- Forty a year. A pair of these centres a magazine of thin strips on a lifting platform, so that its slots line up with a track.
- Datum: the platform's top face, on which the magazine stands.
- Platform: aluminium, 12 mm thick, with 8 mm through holes 160 mm apart.
- Magazine: 5 mm floor with 5.3 mm holes at the same distance. The lowest strip lies 12 mm above the datum.
- An operator sets the magazine down by hand, up to 2 mm off its place.
- Load: 2 kg, set down or knocked sideways. Room temperature.

The operator may be 2 mm off, so the point decides the shape. The pin tapers from 5 to 1 mm over its upper 3.5 mm and finds a hole that lies (5.3 − 1) / 2 = 2.15 mm aside. Below the cone, 2.5 mm of full diameter holds the magazine with 0.15 mm of play each way, which keeps the slots in line with the track.

In all it stands 6 mm above the platform. It passes through the magazine's 5 mm floor and ends 6 mm under the lowest strip.

The shank is 8 mm long in the 12 mm platform, knurled to 8.04 mm and pressed into the 8 mm hole. It is wider than the working end, so a sideways knock bears on more of the soft aluminium. Stainless 303 is quick to turn in small batches and needs no coating that could flake among the strips.

The model, in OpenSCAD:

```openscad
// Magazine pin. z = 0 is the shank's lower end, 8 mm below the platform's top face.

$fn = 96;

PRESS = 0.02;
PIN_EDGE = 0.3;  // lead-in on knurled shanks
LOCATOR_SEAT = 8;
MAGAZINE_PIN_TIP = [1, 3.5];  // diameter and length of the cone at the top
MAGAZINE_PIN = [[LOCATOR_SEAT + 2 * PRESS, 8], [5, 6]];  // diameter and length of each step

module magazine_pin() {
    shank = MAGAZINE_PIN[0];
    pin = MAGAZINE_PIN[1];
    tip = MAGAZINE_PIN_TIP;
    length = shank[1] + pin[1];

    rotate_extrude()
        polygon([
            [0, 0],
            [shank[0] / 2 - PIN_EDGE, 0],
            [shank[0] / 2, PIN_EDGE],
            [shank[0] / 2, shank[1]],
            [pin[0] / 2, shank[1]],
            [pin[0] / 2, length - tip[1]],
            [tip[0] / 2, length],
            [0, length]
        ]);
}

magazine_pin();
```
